Design the base that joins a palletizing robot's pedestal to its waist gearbox and encloses the first gear stage in grease. Datum: the pedestal's face, z up, on the waist axis.

- Pedestal: 593 mm hole; twelve M20 threads and two 16 mm dowels, all on 800 mm; the dowels lie on the x axis, the first thread 15° from it.
- Gearbox case: seat at z = 50, pilot 460 reaching down to z = 16, flange 520, 24 M16 threads on 490, the first 7.5° from the x axis, screwed from below.
- Centre gear: 283 across, z = −3 to −28; its bearing, 120 × 150 × 16, starts at z = −30.
- Shaft seal 100 × 120 × 12, lower face at z = −65.
- Motor from below: axis at x = 170, face at z = −65, 176 square, pilot 114.3, four M12 on 200; pinion 68 across.
- Stop lever: arrives at x = 55, y = −324, lower end at z = 45, pushing sideways with 38 kN. An 8 mm setting pin crosses there at z = 85, from x = 68, y = −355 toward x = 47, y = −270.

Overturning moment 20 kN m. 300 a year.

The piece is a flange, a gear room and a stop in one, with bores that must agree. I cast it in ductile iron, in sand, with a core for the gear room, and mill the seats.

The flange is 880 mm across and 35 thick. The most loaded of the twelve M20 screws on 800 mm sees 4 × 20,000 / (12 × 0.8) = 8.3 kN from the overturning moment. A bowl hangs through the pedestal's hole; its wall round the centre gear is about 13 mm. Motor pilot and gear bearing are bored 170 mm apart, since that distance sets the backlash. The motor covers four of the gearbox's 24 screw places, so twenty are drilled.

The stop is a cast post, 60 × 64 mm and 65 high above the flange. Pushed at its top, its root sees 38,000 × 65 / 38,400 = 64 MPa, well within the iron's strength. The setting pin's hole is reamed through it. Two tapped ports under the bowl let grease in and out.

The part in build123d (millimetres):

```python
"""Base."""

import math
from collections import namedtuple
from build123d import *

Hub = namedtuple("Hub", "x z r")
Seat = namedtuple("Seat", "place d depth lead island", defaults=(0, 0, 0))
Groove = namedtuple("Groove", "place d depth width")
Holes = namedtuple("Holes", "places d depth thread sink pitch", defaults=(0, 0, 0))
Bolts = namedtuple("Bolts", "count size circle start", defaults=(0,))
Motor = namedtuple("Motor", "square flange pilot bolts length cap_d cap_length shaft shoulder reach key key_top end_screw rotor_d")
Reducer = namedtuple("Reducer", "carrier_d bore length case_from case_to flange_from flange_to flange_d pilot case_bolts carrier_bolts ratio face_seal")
Stage = namedtuple("Stage", "module pinion wheel width pinion_width pilot bolts sleeve_d sleeve_bore bearing")


def polar(radius, angle, about=(0, 0)):
    return about[0] + radius * math.cos(math.radians(angle)), about[1] + radius * math.sin(math.radians(angle))


def facing(origin, way, across=(1, 0, 0)):
    return Plane(origin, x_dir=across, z_dir=way).location


def up(z, x=0, y=0):
    return Location((x, y, z))


def down(z, x=0, y=0):
    return facing((x, y, z), (0, 0, -1))


def around(place, bolts):
    return [place * Pos(*polar(bolts.circle / 2, bolts.start + k * 360 / bolts.count)) for k in range(bolts.count)]


def tapped(places, size, thread, depth=0):
    return Holes(places, size, depth or thread + 3 * PITCH[size], thread)


def tooling(places, depth, back=0):
    """Holes for the fixture's screws, their mouths broken; so is the other end, where it lies open this far back."""
    sink = TOOLING_HOLE + 2 * EDGE_BREAK
    return [Holes(places, TOOLING_HOLE, depth, sink=sink), *([Holes([place * down(-back) for place in places], TOOLING_HOLE, 2, sink=sink)] if back else [])]


def block(at, length, width, radius):
    return [(at[0] + i * length / 2, at[1] + k * width / 2, radius) for i, k in ((-1, -1), (1, -1), (1, 1), (-1, 1))]


LEAD = 1
Rim = namedtuple("Rim", "place d lead arc", defaults=(LEAD, 360))  # the chamfered outer edge of a faced boss, over so many degrees from its x axis
DRAFT = 1.5
STOCK = 4
EDGE_BREAK = 0.5
PITCH = {3: 0.5, 4: 0.7, 5: 0.8, 6: 1, 8: 1.25, 10: 1.5, 12: 1.75, 16: 2, 18: 1, 20: 2.5, 25: 1.5, 32: 1.5, 36: 2, 40: 1.5}  # M18, and all from M25, are fine
TOOLING_HOLE = 8  # the castings are screwed to the machine's table through these
MASTER_PIN, MASTER_POSE = 8, {"waist": 14, "shoulder": 0, "elbow": 45, "flange": 0}
BIG_MOTOR = Motor(176, 18, 114.3, Bolts(4, 12, 200, 45), 280, 120, 55, 35, 35, 62, 10, 20.5, 8, 100)
WAIST_REDUCER = Reducer(370, 138, 130, 13, 125, 16, 91, 520, 460, Bolts(24, 16, 490, 7.5), Bolts(18, 16, 320, 10), 37.34, 348)
WAIST_STAGE = Stage(2.5, 25, 111, 25, 27.5, 125, Bolts(6, 8, 156), 180, 104, (120, 150, 16))  # each pinion stands proud of its shaft, so that the end screw clamps it
GEAR_SHOULDER = 2
BEARING_RELIEF = 1.5
WAIST_MOTOR_OUT = WAIST_STAGE.module * (WAIST_STAGE.pinion + WAIST_STAGE.wheel) / 2
WAIST_GEAR_AT = 144


def motor_holes(face, motor):
    """Blind, since they lie outside the motor's O-ring."""
    return tapped(around(face, motor.bolts), motor.bolts.size, motor.bolts.size + 8, motor.bolts.size + 11)


def ball_bearing_seats(face, bearing):
    """The outer ring slides in its seat, which is deeper than the ring is wide."""
    return [Seat(face, bearing[1] + 26), Seat(face, bearing[1], bearing[2] + BEARING_RELIEF, LEAD)]


PEDESTAL_H = 1115
BASE_R, BASE_T, BASE_SPIGOT = 440, 35, 592
DRUM_R = WAIST_REDUCER.flange_d / 2
BASE_BOLTS, SPOT_DEPTH = Bolts(12, 20, 800, 15), 2
BASE_DOWELS = Bolts(2, 16, 800)
COLUMN_Z, CARRIER_PILOT = 1250, 6
WAIST_FACE = COLUMN_Z + CARRIER_PILOT - PEDESTAL_H
LEDGE = WAIST_FACE - WAIST_REDUCER.flange_to
BOWL_Z, GEAR_FLOOR, GEAR_PAD, BASE_FLOOR, MOTOR_1_Z = -61, -43, -33, 6, -65
BASE_SECTION = [(0, -STOCK, 0), (BASE_R, -STOCK, 0), (BASE_R - 1, BASE_T, 6), (DRUM_R + 1, BASE_T, 12), (DRUM_R, LEDGE + STOCK, 0),
                (227, LEDGE + STOCK, 0), (225, BASE_FLOOR, 5), (0, BASE_FLOOR, 0)]
BOWL = [Hub(0, 0, 164), Hub(WAIST_MOTOR_OUT, 0, 120)]
GEAR_ROOM = [Hub(0, 0, 150), Hub(WAIST_MOTOR_OUT, 0, 46)]
WAIST_SEAL = (100, 120, 12)
MOTOR_1_FACE, MOTOR_1_PAD_R, WAIST_SEAL_PAD_R = down(MOTOR_1_Z, WAIST_MOTOR_OUT), 112, 76
WAIST_CASE_SCREWS = around(down(0), WAIST_REDUCER.case_bolts)[2:-2]  # from below; the motor takes the room of four
BASE_PORTS = [down(BOWL_Z, -60, y) for y in (-100, 100)]
GEAR_BEARING_Z = WAIST_FACE - WAIST_GEAR_AT - WAIST_STAGE.width - GEAR_SHOULDER
STOP_POST, STOP_POST_AT, STOP_POST_TOP = (60, 64), (55, -324), 100
DOG = (64, 20, 60)
DOG_AT = (-20, -273)
DOG_PIN_AT = 52
DOG_MASTER = facing((0, DOG[1] / 2, DOG_PIN_AT), (0, 1, 0))
BASE_MASTER = Rot(0, 0, MASTER_POSE["waist"]) * down(COLUMN_Z - PEDESTAL_H + SPOT_DEPTH, *DOG_AT) * DOG_MASTER * up(78)
BASE_SEATS = [Seat(up(LEDGE), 2 * DRUM_R + 4), Seat(up(LEDGE), WAIST_REDUCER.pilot, 36, LEAD), *ball_bearing_seats(up(GEAR_BEARING_Z), WAIST_STAGE.bearing),
              *[Seat(place, 38) for place in around(up(BASE_T - SPOT_DEPTH), BASE_BOLTS)],
              Seat(down(0), 2 * BASE_R + 4, island=BASE_SPIGOT), *[Seat(place, 30) for place in WAIST_CASE_SCREWS], Seat(MOTOR_1_FACE, 240), Seat(down(MOTOR_1_Z), 160),
              Seat(MOTOR_1_FACE, BIG_MOTOR.pilot, 8, LEAD), Seat(down(MOTOR_1_Z), WAIST_SEAL[1], WAIST_SEAL[2], LEAD)]
BASE_RIMS = [Rim(down(0), 2 * BASE_R), Rim(up(LEDGE), 2 * DRUM_R),
             Rim(MOTOR_1_FACE * Rot(0, 0, 203), 2 * MOTOR_1_PAD_R, EDGE_BREAK, 314), Rim(down(MOTOR_1_Z) * Rot(0, 0, 35), 2 * WAIST_SEAL_PAD_R, EDGE_BREAK, 290)]
BASE_TOOLING = tooling(around(up(BASE_T), Bolts(6, 0, 564, 30)), BASE_T + 8, BASE_T + STOCK)
BASE_HOLES = [Holes(around(up(BASE_T - SPOT_DEPTH), BASE_BOLTS), 22, BASE_T), Holes(WAIST_CASE_SCREWS, 17.5, LEDGE + 1),
              motor_holes(MOTOR_1_FACE, BIG_MOTOR), tapped(BASE_PORTS, 8, 22)]
BASE_REAMED = [Holes(around(up(BASE_T), BASE_DOWELS), BASE_DOWELS.size, BASE_T + 2), Holes([BASE_MASTER], MASTER_PIN, STOP_POST[1] + 6)]


def side(y):
    return Plane.XZ.offset(-y)


def level(z):
    return Plane.XY.offset(z)


def outline(nodes, grow=0):
    """The sketch of an outline of corners and hubs, grown outward."""
    centres = [Vector(node[0], node[1]) for node in nodes]
    radii = [node.r if isinstance(node, Hub) else 0 for node in nodes]
    with BuildSketch() as sketch:
        if len(nodes) == 1:
            with Locations(centres[0]):
                Circle(radii[0] + grow)
        else:
            normals, arcs = [], []
            for k in range(len(nodes)):
                run = centres[(k + 1) % len(nodes)] - centres[k]
                lean = max(-1, min(1, round((radii[k] - radii[(k + 1) % len(nodes)]) / run.length, 12)))
                normals.append(run.normalized().rotate(Axis.Z, -math.degrees(math.acos(lean))))
            for k, node in enumerate(nodes):
                before, after, centre, radius = normals[k - 1], normals[k], centres[k], radii[k]
                if not isinstance(node, Hub):
                    radius = math.copysign(node[2], before.cross(after).Z)
                    centre -= (before + after) * (radius / (1 + before.dot(after)))
                arcs.append((centre + before * (radius + grow), centre + after * (radius + grow), before.rotate(Axis.Z, 90)))
            with BuildLine():
                for k, (start, end, heading) in enumerate(arcs):
                    if (start - arcs[k - 1][1]).length > 1e-4:
                        Line(arcs[k - 1][1], start)
                    if (end - start).length > 1e-4:
                        TangentArc(start, end, tangent=heading)
            make_face()
    return sketch.sketch


def drafted(nodes, start, end, parting=None, edge=0, hollow=False, plane=side, draft=DRAFT):
    """A cast body between two levels, widest at its parting (its start, if none is given), with its free edges rounded.
    A hollow is narrowest there, and is rounded at its floor."""
    parting = start if parting is None else parting
    levels = sorted({start, end, parting})
    slope = math.tan(math.radians(draft)) * (1 if hollow else -1)
    with BuildPart() as body:
        for low, high in zip(levels, levels[1:]):
            loft([plane(at) * outline(nodes, slope * abs(at - parting)) for at in (low, high)], ruled=True)
        if edge:
            rims = [parting] if hollow else [at for at in (start, end) if at != parting]
            fillet([e for e in body.edges() for at in rims if abs(plane(at).to_local_coords(e @ 0.5).Z) < 1e-4], edge)
    return body.part


def cored(nodes, start, end, edge=0, plane=side):
    """A body or room that a core forms: straight walls, both rims rounded."""
    with BuildPart() as body:
        extrude(plane((start + end) / 2) * outline(nodes), amount=abs(end - start) / 2, both=True)
        if edge:
            fillet([e for e in body.edges() for at in (start, end) if abs(plane(at).to_local_coords(e @ 0.5).Z) < 1e-4], edge)
    return body.part


def chamfered(profile):
    """The points of a turned profile, with its chamfers."""
    points = []
    for k, (radius, height, size) in enumerate(profile):
        corner = Vector(radius, height)
        ways = [(Vector(*other[:2]) - corner).normalized() for other in (profile[k - 1], profile[(k + 1) % len(profile)])]
        points += [corner + way * size for way in ways] if size else [corner]
    return [(point.X, point.Y) for point in points]


def section(profile):
    """The sketch of a turned profile, to be revolved about z."""
    with BuildSketch(Plane.XZ) as sketch:
        Polygon(*chamfered(profile), align=None)
    return sketch.sketch


def turned(*points, arc=360):
    with BuildPart() as body:
        revolve(section([(*point, 0) for point in points]), Axis.Z, arc)
    return body.part


def seat_cutters(seats):
    """What the mill takes out for faces, bores, spigots, grooves and rims."""
    cutters = []
    for seat in seats:
        if isinstance(seat, Groove):
            points = [(0, -seat.depth), (seat.d / 2, -seat.depth), (seat.d / 2, seat.width - seat.depth), (0, seat.width - seat.depth)]
        elif isinstance(seat, Rim):
            points = [(seat.d / 2 + out * seat.lead, over * seat.lead) for out, over in ((-2, 1), (1, -2), (1, 1))]
        else:
            inner, outer, over = seat.island / 2, seat.d / 2, STOCK + 2
            inside, outside = [(inner, over)], [(outer, over)]
            if seat.lead and seat.island:
                inside = [(inner - seat.lead - 0.5, 0.5), (inner, -seat.lead)]
            elif seat.lead:
                inside, outside = [(0, 0)], [(outer, -seat.lead), (outer + seat.lead, 0)]
            points = [(inner, -seat.depth), (outer, -seat.depth), *outside, *inside]
        cutters.append(seat.place * turned(*points, arc=seat.arc if isinstance(seat, Rim) else 360))
    return cutters


def hole_cutters(patterns):
    """Drilled holes with their points; threads at the major diameter."""
    cutters = []
    for holes in patterns:
        radius = holes.d / 2
        drill = radius - (holes.pitch or PITCH[holes.d]) / 2 if holes.thread else radius
        points = [(0, -holes.depth - 0.6 * drill), (drill, -holes.depth)]
        points += [(drill, -holes.thread), (radius, -holes.thread)] if holes.thread else []
        points += [(radius, radius - holes.sink / 2), (holes.sink / 2 + 1, 1)] if holes.sink else [(radius, 1)]
        cutter = turned(*points, (0, 1))
        cutters += [place * cutter for place in holes.places]
    return cutters


def machine(casting, seats, holes):
    """In the open part: the casting less its cored rooms, then its seats one by one, then its holes."""
    body, rooms = casting
    add(body)
    for cutter in [*rooms, *seat_cutters(seats)]:
        add(cutter, mode=Mode.SUBTRACT)
    add(hole_cutters(holes), mode=Mode.SUBTRACT)


HANGING = (Align.CENTER, Align.CENTER, Align.MAX)


def base_casting():
    with BuildPart() as body:
        revolve(Plane.XZ * outline(BASE_SECTION), Axis.Z)
        add(drafted(BOWL, -STOCK, BOWL_Z, edge=5, plane=level))
        add(drafted([Hub(0, 0, WAIST_SEAL_PAD_R)], BOWL_Z, MOTOR_1_Z - STOCK, plane=level))
        add(drafted([Hub(WAIST_MOTOR_OUT, 0, MOTOR_1_PAD_R)], BOWL_Z, MOTOR_1_Z - STOCK, plane=level))
        add(drafted(block(STOP_POST_AT, *STOP_POST, 10), BASE_T, STOP_POST_TOP, edge=5, plane=level))
    with BuildPart() as room:
        add(drafted(GEAR_ROOM, GEAR_FLOOR, BASE_FLOOR + 1, edge=6, hollow=True, plane=level))
        add(drafted([Hub(0, 0, WAIST_STAGE.bearing[1] / 2 + 12)], GEAR_FLOOR, GEAR_BEARING_Z + STOCK, plane=level), mode=Mode.SUBTRACT)
        add(cored([Hub(0, 0, WAIST_STAGE.bearing[1] / 2 - STOCK)], GEAR_FLOOR, 0, plane=level))
        with Locations((0, 0, GEAR_PAD), (WAIST_MOTOR_OUT, 0, GEAR_PAD)):
            Cylinder(53, 42, align=HANGING)
        with Locations(*around(up(GEAR_PAD, WAIST_MOTOR_OUT), BIG_MOTOR.bolts)):
            Cylinder(15, 20, align=HANGING, mode=Mode.SUBTRACT)
    return body.part, [room.part]


with BuildPart() as base:
    machine(base_casting(), BASE_SEATS + BASE_RIMS, BASE_TOOLING + BASE_HOLES + BASE_REAMED)

result = base.part
```
